Nose section of a belly-landing aircraft. Datum: its rear edge, centreline and underside.

- Continues a pod 106 mm wide and 132 mm high, corners 6 mm, top and bottom falling away 1.5° from the centre.
- Rear: slides 36 mm on to a spigot 2.6 mm inside that outline. Screws: M3 above (21 ahead, ±34), M4 below (23 ahead, ±18).
- Inside: a removable 3 mm bulkhead ends at 43, screws at ±46, 101 high; its 3 mm tray lies 62 high. Payload 1.1 kg, 8 W of heat.
- Front: a camera housing joins at 255, from 53 high up. Its four M3 screws are at 246, ±39, above and below. A camera lift is screwed to the front face at ±16, 62 and 123.5 high.
- Below: a landing pad ends at 193; its walls, 37 to 52 from the centre, push with 1 kN.
- Showers. Each air hole gets a glued-on scoop outside and a 28 mm disc of water-repellent mesh inside.
- 60 a year.

The shape is a box closed in front, and 60 a year don't pay for a mould, so it is printed in ASA, standing on its front wall.

Walls are 1.4 mm, but 2.4 mm over the first 43 mm, where the bay grips the spigot. There the bulkhead stops against two screw bosses and the ends of the rails. The rails carry the tray's edges, so the payload slides out backward.

The pad pushes up beside the centre, where a thin floor would bend. Two slanting webs lead that load from the floor, 28 mm out, to the side walls 24 mm up.

The front wall is 2 mm, with posts 6 mm deep for the lift's inserts and two windows for leads. Two 20 mm holes in the left side let air through.

Ahead of the pad the floor climbs 53 mm in 33.5 mm. On the printer that is an overhang of 58° from vertical without supports, the first thing to prove on a trial piece.

The part in CadQuery (millimetres):

```python
"""Payload bay. x forward, y to the left, z up; the brief's datum lies at x = 45, y = 0, z = 64."""

import math
import cadquery as cq

SLIP = 0.2  # play a side between printed pieces
PRINT_WALL = 1.4
PLY = 3
CLEAR = {2: 2.4, 3: 3.4, 4: 4.5, 5: 5.5}  # clearance holes
INSERT = {3: 4, 4: 6, 5: 7}  # length of the heat-set inserts
POD_HALF = 53
POD_Z = (64, 269)
POD_R = 6
DRAFT = 1.5
JOINT_X, NOSE_TOP = 45, 196
VENT_D = 20
BAY_VENTS = ((262, 165), (125, 165))
FRAME_X, FRAME_SCREW, BAY_MOUTH = (26, 81), (66, 34), 2.4
BELLY = [(0, -158, 212), (36, -249, 237), (POD_Z[0], -251, 238.5)]
BELLY_SCREWS_X = (-228, 68)
BELLY_SCREW_Y = 18
FLOOR_WEB = (28, 88)
CHIN = (BELLY[-1][2], 272)
BAY_END = 300
NECK_Z = 117
END_WALL = 2
LUG, TURRET_SCREW, LEAD_WINDOW = (15, 10, 5), (291, 39), ((25, 39), (140, 180))  # the turret housing's four lugs reach back into the bay; screw: x, y
TRAY_Z = 126
CASSETTE_X = FRAME_X[1] + 4
CASSETTE_SCREW = (46, 165)
SLIDE_Z = (120, 193.5)
SLIDE_END = 7
SLIDE_SCREW_Y = 16


def tan(angle):
    return math.tan(math.radians(angle))


def block(xs, ys, zs):
    """A box between two values on each axis."""
    size = [abs(b - a) for a, b in (xs, ys, zs)]
    return cq.Workplane().box(*size).translate((sum(xs) / 2, sum(ys) / 2, sum(zs) / 2))


def round_bar(d, start, end):
    way = cq.Vector(end) - cq.Vector(start)
    return cq.Workplane(cq.Plane(start, normal=way)).circle(d / 2).extrude(way.Length)


def prism(corners, zs):
    return cq.Workplane("XY", origin=(0, 0, zs[0])).polyline(corners).close().extrude(zs[1] - zs[0])


def prism_x(corners, xs):
    """corners are (y, z)."""
    return cq.Workplane("YZ", origin=(xs[0], 0, 0)).polyline(corners).close().extrude(xs[1] - xs[0])


def insert_hole(size, mouth, way, beyond=2):
    """The hole of a heat-set insert, with room under it for the screw's tip."""
    return round_bar(size + 1, mouth, cq.Vector(mouth) + cq.Vector(way) * (INSERT[size] + beyond))


def pod_section(x, inset, bottom):
    """A section (y, z) whose top and bottom fall away from the centreline by the draft."""
    half, low, high = POD_HALF - inset, bottom + inset, NOSE_TOP - inset
    setback = (POD_R - inset) * tan((90 - DRAFT) / 2)  # from a corner to the ends of its arc
    flat = half - setback * math.cos(math.radians(DRAFT))
    flat_rise, side_rise = flat * tan(DRAFT), half * tan(DRAFT) + setback
    return (
        cq.Workplane("YZ", origin=(x, 0, 0))
        .moveTo(0, low)
        .lineTo(flat, low + flat_rise)
        .tangentArcPoint((half, low + side_rise), relative=False)
        .lineTo(half, high - side_rise)
        .tangentArcPoint((flat, high - flat_rise), relative=False)
        .lineTo(0, high)
        .lineTo(-flat, high - flat_rise)
        .tangentArcPoint((-half, high - side_rise), relative=False)
        .lineTo(-half, low + side_rise)
        .tangentArcPoint((-flat, low + flat_rise), relative=False)
        .close()
        .val()
    )


def tilted(z, angle):
    return cq.Location((0, 0, z), (1, 0, 0), angle)


def under_pod(hand):
    """On the underside, which rises from the centreline to each side."""
    return tilted(POD_Z[0], hand * DRAFT)


def belly_screw(x, hand):
    return under_pod(hand) * cq.Location((x, hand * BELLY_SCREW_Y, 0))


def nose_screw(hand):
    """On the payload bay's top, square to it."""
    return tilted(NOSE_TOP, -hand * DRAFT) * cq.Location((FRAME_SCREW[0], hand * FRAME_SCREW[1], 0))


BAY_INNER, TRAY_HALF, POST_DEPTH = POD_HALF - PRINT_WALL, POD_HALF - BAY_MOUTH - SLIP, 6
SLIDE_SCREWS = [(hand * SLIDE_SCREW_Y, z) for hand in (1, -1) for z in (SLIDE_Z[0] + SLIDE_END - 1, SLIDE_Z[1] - SLIDE_END + 1)]


def turret_screws():
    """On the bay's top and underside, square to them."""
    x, y = TURRET_SCREW
    return [tilted(z, turn - hand * DRAFT) * cq.Location((x, hand * y, 0)) for z, turn in ((NOSE_TOP, 0), (NECK_Z, 180)) for hand in (1, -1)]


LUG_FACE, LUG_ROOT = -BAY_MOUTH - SLIP, BAY_END - TURRET_SCREW[0]  # from a screw's seat

seat, wall, (screw_y, screw_z), (web_y, web_z) = CASSETTE_X + PLY, BAY_END - END_WALL, CASSETTE_SCREW, FLOOR_WEB


def lofted(rows):
    return cq.Workplane(obj=cq.Solid.makeLoft([pod_section(*row) for row in rows], True))


bay = lofted([(JOINT_X, 0, POD_Z[0]), (CHIN[0], 0, POD_Z[0]), (CHIN[1], 0, NECK_Z), (BAY_END, 0, NECK_Z)])

# the room, with a thicker wall at its mouth
room = lofted([
    (JOINT_X, BAY_MOUTH, POD_Z[0]), (seat, BAY_MOUTH, POD_Z[0]), (seat + 3, PRINT_WALL, POD_Z[0]),
    (CHIN[0] - PRINT_WALL / 2, PRINT_WALL, POD_Z[0]), (CHIN[1] - PRINT_WALL / 2, PRINT_WALL, NECK_Z), (wall, PRINT_WALL, NECK_Z),
])
for hand in (1, -1):
    # webs over the belly pad's walls
    room = room.cut(prism_x([(hand * web_y, POD_Z[0]), (hand * (web_y + 2), POD_Z[0]), (hand * POD_HALF, web_z - 2), (hand * POD_HALF, web_z)], (seat + 4, wall)))
    # posts for the lift
    room = room.cut(block((BAY_END - POST_DEPTH, wall), (hand * (SLIDE_SCREW_Y - 4), hand * (SLIDE_SCREW_Y + 4)), (NECK_Z, NOSE_TOP)))
bay = bay.cut(room)

lug_pad = block((LUG_ROOT - LUG[0], LUG_ROOT), (-LUG[1] / 2 - 1, LUG[1] / 2 + 1), (-BAY_MOUTH, -1)).val()
lug_slot = block((LUG_ROOT - END_WALL, LUG_ROOT), (-LUG[1] / 2 - SLIP, LUG[1] / 2 + SLIP), (LUG_FACE - LUG[2] - SLIP, -BAY_MOUTH)).val()
lug_hole = round_bar(CLEAR[3], (0, 0, 1), (0, 0, -BAY_MOUTH)).val()
for place in turret_screws():
    bay = bay.union(lug_pad.moved(place)).cut(lug_slot.moved(place)).cut(lug_hole.moved(place))

for y, z in SLIDE_SCREWS:
    bay = bay.cut(insert_hole(3, (BAY_END, y, z), (-1, 0, 0)))
for x, z in BAY_VENTS:
    bay = bay.cut(round_bar(VENT_D, (x, BAY_INNER - 1, z), (x, POD_HALF, z)))

for hand in (1, -1):
    bay = bay.cut(block((wall, BAY_END), [hand * y for y in LEAD_WINDOW[0]], LEAD_WINDOW[1]).edges("|X").fillet(4))
    # rail of the tray
    bay = bay.union(block((seat, BAY_END), (hand * (TRAY_HALF - 4), hand * (BAY_INNER + 0.5)), (TRAY_Z - SLIP - PRINT_WALL, TRAY_Z + PLY + SLIP + PRINT_WALL)))
    bay = bay.cut(block((seat, wall), (hand * (TRAY_HALF - 4), hand * (TRAY_HALF + SLIP)), (TRAY_Z - SLIP, TRAY_Z + PLY + SLIP)))
    bay = bay.union(prism([(seat, hand * (BAY_INNER + 0.5)), (seat, hand * (screw_y - 4)), (seat + 10, hand * (screw_y - 4)), (seat + 21, hand * (BAY_INNER + 0.5))], (screw_z - 4, screw_z + 4)))
    bay = bay.cut(round_bar(2.3, (seat, hand * screw_y, screw_z), (seat + 9, hand * screw_y, screw_z)))
    bay = bay.cut(round_bar(CLEAR[3], (0, 0, 1), (0, 0, -4)).val().moved(nose_screw(hand)))
    bay = bay.cut(round_bar(CLEAR[4], (0, 0, -1), (0, 0, 4)).val().moved(belly_screw(BELLY_SCREWS_X[1], hand)))

result = bay
```
